This terminal takes 20 A from a clamped wire to a fixed contact in a 690 V switch. Each switch has three, so 150,000 a year.

Take the clamping screw's axis at the chamber floor as origin, seen from above. The contact's centre is at x = 12, 5.5 mm up. Its rivet has a 2.3 mm shank and a 5 mm head, and is staked through metal 1.5 mm thick lying between y = -12.5 and -14. The head faces +y in some layers and -y in others.

The screw is M4 x 8 with a 10.4 mm square clamp plate, and needs its thread here. Below it the floor has a recess 5.8 mm wide and 5.7 mm deep. Wires of 1.5 to 6 mm² come from -x or from +y.

The bay's floor spans x = ±5.4 and y = -14.1 to 5.4. A slot 1.7 mm wide leads from it to the contact's cell. The next layer closes the chamber 11 mm up, and one of its ribs comes down over the pad, to 1.65 mm above the floor.

A flat pad for the wire and an upright face for the contact make an angle piece, stamped and bent from 1.5 mm half-hard brass strip. Brass conducts, threads and bends well, and tin plating keeps the clamped face sound.

The pad is 10.6 mm wide and plain, so a wire can lie on either side of the screw from both directions. Strip of 1.5 mm holds only two turns of M4. A collar drawn 1.4 mm downward makes it 2.9 mm, about four turns, and drops into the floor's recess.

The leg rises to 10.85 mm, 0.15 mm below the next layer, so it can't lift out. An arm runs sideways from it through the slot to the contact. Where arm and bend meet, a notch 1.5 mm wide and 3.75 mm high lets the arm stay flat, as the bend's outer radius ends at 3 mm. Above the notch 7.1 x 1.5 = 10.7 mm² is left, which carries 20 A at 1.9 A/mm².

The model, in CadQuery:

```python
"""Left terminal. The clamping screw's axis stands at x = -22.5, y = 0, and the chamber floor is z = 0."""

import cadquery as cq

PLAY = 0.2
BLOCK_X = 60
RIB = 2
FLOOR = 2
CHAMBER_H = 13
CELL_X = 15
STRIP = 1.5
ROOM_H, HOLD_PLAY = CHAMBER_H - FLOOR, 0.15
CONTACT_X = 10.5
RIVET_HOLE = 2.3
RIVET_EDGE = 3.5
LEG_Y, LEG_H, RELIEF_H = 12.5, ROOM_H - HOLD_PLAY, 2.5 * STRIP
BAY = BLOCK_X / 2 - CELL_X - 2 * RIB  # the square well round each clamp
BAY_FRONT = BAY / 2
PAD_L, PAD_END, PAD_X = BAY - 2 * PLAY, BAY_FRONT - PLAY, CELL_X + RIB + BAY / 2
TERMINAL_D = 4
TAPPED_COLLAR = 1.4


def make_right_terminal():  # a pad with a tapped collar, and a leg bent up to carry the contact
    back, near, tip = -LEG_Y - STRIP, PAD_X - PAD_L / 2, CONTACT_X - RIVET_EDGE
    angle = (
        cq.Workplane("YZ", origin=(near, 0, 0))
        .moveTo(back + 2 * STRIP, 0)
        .lineTo(PAD_END, 0)
        .lineTo(PAD_END, STRIP)
        .lineTo(-LEG_Y + STRIP, STRIP)
        .tangentArcPoint((-LEG_Y, 2 * STRIP), relative=False)
        .lineTo(-LEG_Y, LEG_H)
        .lineTo(back, LEG_H)
        .lineTo(back, 2 * STRIP)
        .tangentArcPoint((back + 2 * STRIP, 0), relative=False)
        .close()
        .extrude(PAD_L)
    )
    leg = (
        cq.Workplane("XZ", origin=(0, -LEG_Y, 0))
        .polyline([(tip, 0), (near - STRIP, 0), (near - STRIP, RELIEF_H), (near, RELIEF_H), (near, LEG_H), (tip, LEG_H)])
        .close()
        .moveTo(CONTACT_X, ROOM_H / 2)
        .circle(RIVET_HOLE / 2)
        .extrude(STRIP)
    )
    collar = cq.Workplane("XY", origin=(PAD_X, 0, 0)).circle((TERMINAL_D + STRIP) / 2).extrude(-TAPPED_COLLAR)
    bore = cq.Workplane("XY", origin=(PAD_X, 0, -TAPPED_COLLAR)).circle(TERMINAL_D / 2).extrude(TAPPED_COLLAR + STRIP)
    return angle.union(leg).union(collar).cut(bore)


result = make_right_terminal().mirror("YZ")
```
